- Mounts a gear reducer so that its pinion can be shifted into mesh with a rack, then held there. It serves both axes of a loader.
- All positions are from the pinion's axis.
- Reducer: 115 mm square flange, 110 mm pilot 4 mm high, M8 screws at (±46, ±46).
- Pinion: up to 57 mm diameter; it passes through.
- Support behind: flat, with M8 threads at (±42, ±77) and a 72 mm opening.
- Shift: 1 mm each way. Push screws bear on a long edge on one axis and on a short edge on the other.
- Room: a wall stands 66 mm from the axis on one long side. Where the push screws bear on a short edge, their block stands 92 mm from the axis.
- Worst load: 1,100 N at the teeth, 47 mm from the flange.
- The drive must lift off without prying.
- 300 a year.

The two sets of screws decide the outline. The reducer's four fall inside its flange, while the support's four must stay reachable beyond it. That gives 116 x 180 mm, with straight edges for the push screws on either axis, 8 mm to the wall and 2 mm to the push screws' block, of which the shift takes 1 mm.

The plate is 15 mm 6061-T6, milled and anodised. A seat for the 110 mm pilot is 5 mm deep, so the 4 mm pilot never touches bottom and the flange lies flat. Below it the hole narrows to 72 mm for the pinion.

The reducer's M8 threads run right through. The support screws pass through 10 mm holes, which gives the 1 mm of shift. At 25 N m four M8 screws clamp with about 62 kN. Even at a friction of 0.1 that holds 6 kN, against 1.1 kN at the teeth. Each of these screws needs a 16 mm washer: over a 10 mm hole its bare 13 mm head would press with about 290 MPa, and the aluminium yields at about 276.

Two M6 threads at (0, ±78) take jacking screws to lift the drive off. One of the two axes is vertical: there the loader's ram must be locked with its 12 mm pin before the servo is switched off, or it falls, at the latest as the pinion leaves the rack.

The model, in OpenSCAD:

```openscad
// Reducer plate.

$fn = 96;

EDGE = 0.5;  // broken edges and lead-ins
CORNER_R = 1;  // the corners of plates
PLATE = 15;
PINION_PASS = 72;  // hole that the pinion goes through
DRIVE_PLATE_W = 116;
DRIVE_PLATE_L = 180;
DRIVE_SCREWS = [for (x = [-42, 42], y = [-77, 77]) [x, y]];
DRIVE_FLOAT_HOLE = 10;  // lets the plate shift to set the mesh
JACK_HOLES = [[0, -78], [0, 78]];  // M6, to lift the plate off
PILOT_SEAT_DEEP = 5;
FLANGE_CIRCLE = 130;
PILOT_D = 110;

// Four holes on a square round the origin.
function fours(along) = [for (a = [-1, 1], b = [-1, 1]) [a * along / 2, b * along / 2]];

FLANGE_HOLES = fours(FLANGE_CIRCLE / sqrt(2));
eps = 0.01;

module outline(inset = 0) {
    offset(r = CORNER_R - inset)
        square([DRIVE_PLATE_W - 2 * CORNER_R, DRIVE_PLATE_L - 2 * CORNER_R], center = true);
}

// Plate with rounded corners and chamfered edges.
module blank() {
    hull() {
        linear_extrude(PLATE) outline(EDGE);
        translate([0, 0, EDGE]) linear_extrude(PLATE - 2 * EDGE) outline();
    }
}

// Pinion hole and pilot seat, with their chamfers.
module bore() {
    pass_r = PINION_PASS / 2;
    pilot_r = PILOT_D / 2;
    rotate_extrude($fn = 192)
        polygon([
            [0, -eps],
            [pass_r + EDGE + eps, -eps],
            [pass_r, EDGE],
            [pass_r, PLATE - PILOT_SEAT_DEEP],
            [pilot_r, PLATE - PILOT_SEAT_DEEP],
            [pilot_r, PLATE - EDGE],
            [pilot_r + EDGE + eps, PLATE + eps],
            [0, PLATE + eps]
        ]);
}

// Through holes.
module holes(places, size) {
    for (p = places)
        translate([p[0], p[1], -eps]) cylinder(d = size, h = PLATE + 2 * eps);
}

difference() {
    blank();
    bore();  // seat for the pilot of a 115 frame reducer
    holes(DRIVE_SCREWS, DRIVE_FLOAT_HOLE);
    holes(FLANGE_HOLES, 8);
    holes(JACK_HOLES, 6);
}
```
